Inner half of a toy robot's left arm; it also carries the shoulder joint. Datum: the shoulder axis and the body's boss face; x outward, y back, z up.

- **Body:** 2 mm wall with a 12.3 mm bore, split through its axis, so the joint is laid in. A 12 x 2 mm rubber ring sits behind the wall and must be squeezed to about 1.7 mm. The arm leans 1.5 degrees outward about the top of the body's boss, at (x, z) = (0.7, 19.4); the places below are those before it leans.
- **Outer arm shell:** its edge lies at x 2.5, but at x 13.7 over the fist, where this part forms the inner half. The forearm runs forward and down at 42.5 degrees from (y, z) = (7, -41); the fist starts 48.5 mm along it.
- **Its screw bosses:** end at x 7.7, at (0, 16) and (-4.5, -46.3), for 2.2 x 6.5 screws.
- **Its fist sockets:** about 3.1 mm, at (-46, -75) and (-33, -89).
- **Load:** the 460 g robot held by the fist, 95 mm below the axis; 100 mN m of friction.
- 100,000 a year, indoors.

One ABS moulding can be lid, half fist and shoulder joint together. The cover is a 1.8 mm plate with a 12 mm peg and a 17.6 mm flange, and the friction ring lies between flange and body wall. Two slides in the mould form that groove. The peg is tilted by the 1.5 degrees, so the plate itself stays flat.

Held out sideways by its fist, the robot bends the peg with 4.5 N x 95 mm = 430 N mm. A 9 mm core leaves a section of 116 mm³, so the stress is under 4 MPa. The core also avoids a thick lump that would sink.

Two ribs 10 mm high stiffen the plate beside the peg. Screw wells rise to the outer shell's bosses, each with a 1.5 mm floor under the head. No screw reaches the fist, so two 3 mm pins are cemented into its sockets, and a rib ties the fist to the lower well.

CAD program (CadQuery, mm):

```python
"""Left arm cover. x counts from the robot's middle: the body's boss face, the brief's x = 0, lies at x = 51.3 here. The arm is drawn upright, and its peg leans instead."""

from math import cos, radians, sin, sqrt, tan
import cadquery as cq

WALL = 2.0  # trunk
THIN = 1.8  # arm
RIB = 1.5
DRAFT = 1.0
FINE_DRAFT = 0.6  # ribs, bosses and bores
WELL = 5.4
SMALL_CLEAR = 2.4
SHOULDER_X = 51.3
SHOULDER_R = (22, 19.4)
SQUEEZE = 0.83  # what is left of a greased friction ring's cord
ARM_X, ARM_SEAM, FIST_SEAM = 52, 53.8, 65
BLOCK_R = 22.6
BLOCK_LOW = -22
BLOCK_BAND = 10
BAND_HIGH = 0.3
ARM_SPLAY = 1.5  # degrees by which an arm leans outward on its peg
UPPER_ARM = [(-19, -14), (-19, -40.8), (6, -48.8), (17.2, -40.8), (18, -14)]
ELBOW, ELBOW_R, FOREARM_TILT = (6.8, -40.8), 10.6, 42.5
FOREARM = [(0, -10), (17, -18), (46, -18), (46, 9.5), (33, 9.5), (0, 11)]
CUFF = [(40.5, -20.5, 3.4), (54, -20.5), (54, 19.5), (44.6, 19.5), (39, 12)]
FIST = [(44, -20.2), (60, -20.2), (70, -16.6, 4), (70, 13.4, 6), (60, 19.2, 6), (45.2, 19.2)]
FIST_STEP = 48.5
KNUCKLE = 58.5
FINGERS = (-8.8, -0.6, 7.6)
ARM_PEG, ARM_RING, ARM_FLANGE = 12, 2, 2
ARM_RIB, ARM_RIB_HIGH = (6, -11.5, 1.4, 57), 10  # stiffen the cover round its peg
ARM_SCREWS = [(0, 16), (-4.5, -46.3)]
FIST_PINS, FIST_PIN = [(62, -11), (62, 9)], (3, 4.5)  # cemented; diameter and length
FOREARM_RIB = (41.6, -3.6, 53.2, 1.4)  # ties the inner half of the fist to the lower screw's well


def outline(points):
    """A closed wire; a corner's third number is its radius."""
    face = cq.Face.makeFromWires(cq.Wire.makePolygon([cq.Vector(*p[:2]) for p in points], close=True))
    for u, v, radius in (p for p in points if len(p) == 3):
        corner = min(face.Vertices(), key=lambda vertex: (vertex.Center() - cq.Vector(u, v)).Length)
        face = face.fillet2D(radius, [corner])
    return face.outerWire()


def drawn(plane, wire):
    return cq.Workplane(plane).newObject([wire.moved(plane.location)]).toPending()


def peg(tip, root, d, taper=0):
    """A pin, boss or bore, d across at its tip and wider toward its root."""
    tip = cq.Vector(tip)
    way = cq.Vector(root) - tip
    if not taper:
        return cq.Solid.makeCylinder(d / 2, way.Length, tip, way)
    return cq.Solid.makeCone(d / 2, d / 2 + way.Length * tan(radians(taper)), way.Length, tip, way)


def forearm(x):
    """The plane at x whose axes run along and across the forearm."""
    tilt = radians(180 + FOREARM_TILT)
    return cq.Plane(origin=(x, *ELBOW), xDir=(0, cos(tilt), sin(tilt)), normal=(1, 0, 0))


def at_forearm(x, along, across):
    return forearm(x).toWorldCoords((along, across, 0))


def fist_form(wall=0):
    """The inner half of the fist."""
    wire = outline(FIST)
    start = FIST_SEAM
    if wall:
        wire = wire.offset2D(-wall, "intersection")[0]
        start += 0.5
    return (
        drawn(forearm(start), wire)
        .extrude(ARM_X + wall - start, taper=1.5)
        .faces("<X")
        .edges()
        .fillet(3.2 - wall)
    )


def fist_step(gap=0.0):
    """Where the cover takes over the inner half of the fist; its face leans for the mould."""
    place = forearm(0)
    return (
        cq.Workplane(cq.Plane(origin=place.origin, xDir=place.xDir, normal=place.yDir * -1))
        .polyline([(FIST_STEP + gap, FIST_SEAM), (FIST_STEP + gap - 1.2, FIST_SEAM - 24), (110, FIST_SEAM - 24), (110, FIST_SEAM)])
        .close()
        .extrude(70, both=True)
    )


def finger_groove(across):
    """The grooves beside a finger: one down the fist's front, one with round ends along its face."""
    tip, r = FIST[2][0], 1.4
    out, q = r - 0.7, r / sqrt(2)
    front = peg(at_forearm(FIST_SEAM + 1, tip + out + 0.03, across), at_forearm(ARM_X - 0.5, tip + out - 0.42, across), 2 * r)
    start = KNUCKLE + 1.5
    side = (
        cq.Workplane(forearm(ARM_X - out - 0.2))
        .moveTo(start - r, across)
        .threePointArc((start - q, across + q), (start, across + r))
        .lineTo(tip, across + r)
        .threePointArc((tip + q, across + q), (tip + r, across))
        .close()
        .revolve(360, (start, across), (tip, across))
    )
    return front, side


def arm_lid():
    """Shoulder block, its band, upper arm, elbow, forearm and cuff."""
    thick = ARM_SEAM - ARM_X
    base = cq.Workplane("YZ", origin=(ARM_X, 0, 0))
    block = (
        base.moveTo(-BLOCK_R, 0)
        .lineTo(-BLOCK_R, BLOCK_LOW)
        .lineTo(BLOCK_R, BLOCK_LOW)
        .lineTo(BLOCK_R, 0)
        .threePointArc((0, BLOCK_R), (-BLOCK_R, 0))
        .close()
        .extrude(thick)
        .edges("|X and <Z")
        .fillet(2.6)
    )
    strap = cq.Workplane("YZ", origin=(ARM_X, 0, 0)).center(0, BAND_HIGH + 0.5).rect(BLOCK_BAND, 2 * BLOCK_R - 1).extrude(thick)
    upper_arm = cq.Workplane("YZ", origin=(ARM_X, 0, 0)).polyline(UPPER_ARM).close().extrude(thick)
    elbow = cq.Workplane(forearm(ARM_X)).circle(ELBOW_R).extrude(thick)
    lower_arm = cq.Workplane(forearm(ARM_X)).polyline(FOREARM).close().extrude(thick)
    cuff = drawn(forearm(ARM_X), outline(CUFF)).extrude(thick)
    return block.union(strap).union(upper_arm).union(elbow).union(lower_arm).union(cuff)


ARM_JOINT_X = ARM_X + 7  # where the screw wells meet the bosses


def make_arm_cover_left():
    # Shoulder, peg and flange that hold the arm in a wall; the friction ring lies between wall and flange
    face, r, rim = ARM_X + 0.7, ARM_PEG / 2, ARM_PEG / 2 + ARM_RING + 0.8
    flange = SHOULDER_X - WALL - ARM_RING * SQUEEZE
    stub = (
        cq.Workplane("XY")
        .polyline([
            (flange - ARM_FLANGE, 0),
            (flange - ARM_FLANGE, rim - 0.3),
            (flange - ARM_FLANGE + 0.3, rim),
            (flange, rim),
            (flange, r),
            (SHOULDER_X + 0.03, r),
            (SHOULDER_X + 0.03, rim),
            (face + 0.5, rim),
            (face + 0.5, 0),
        ])
        .close()
        .revolve(360, (0, 0), (1, 0))
        # leans about the top of the shoulder boss
        .rotate((ARM_X, 0, SHOULDER_R[1]), (ARM_X, 1, SHOULDER_R[1]), ARM_SPLAY)
    )
    hollow = peg((flange, 0, 0), (face + 3, 0, 0), ARM_PEG - 3, FINE_DRAFT)

    fist = fist_form().cut(fist_form(THIN))
    for across in FINGERS:
        for groove in finger_groove(across):
            fist = fist.cut(groove)

    cover = arm_lid().cut(fist_step(0.15)).union(fist.intersect(fist_step(0.1))).union(stub)
    for y, z in ARM_SCREWS:
        cover = cover.union(peg((ARM_JOINT_X, y, z), (ARM_X + 0.5, y, z), WELL + 1.6, DRAFT))

    u, v, w, h = ARM_RIB
    for side in (1, -1):
        cover = cover.union(
            cq.Workplane("YZ", origin=(ARM_SEAM - 0.5, 0, 0))
            .center(side * u, v)
            .rect(w, h)
            .extrude(ARM_RIB_HIGH + 0.5, taper=FINE_DRAFT)
        )
    u, v, w, h = FOREARM_RIB
    cover = cover.union(
        cq.Workplane(forearm(ARM_SEAM - 0.5)).center(u, v).rect(w, h).extrude(ARM_RIB_HIGH + 0.5, taper=FINE_DRAFT)
    )

    d, long = FIST_PIN
    for at in FIST_PINS:
        # A pin with a lead-in at its tip
        dowel = (
            cq.Workplane("XY", origin=at_forearm(FIST_SEAM, *at).toTuple())
            .polyline([(-0.5, 0), (-0.5, d / 2), (long - d / 3, d / 2), (long, d / 3.5), (long, 0)])
            .close()
            .revolve(360, (0, 0), (1, 0))
        )
        boss = peg(at_forearm(FIST_SEAM, *at), at_forearm(ARM_X + 1.5, *at), d + 0.8, FINE_DRAFT)
        cover = cover.union(boss).union(dowel)

    cover = cover.cut(hollow)
    for y, z in ARM_SCREWS:
        cover = cover.cut(peg((ARM_JOINT_X - RIB, y, z), (ARM_X - 1, y, z), WELL - 0.8, DRAFT))
        cover = cover.cut(peg((ARM_X, y, z), (ARM_JOINT_X + 1, y, z), SMALL_CLEAR))
    return cover


result = make_arm_cover_left()
```
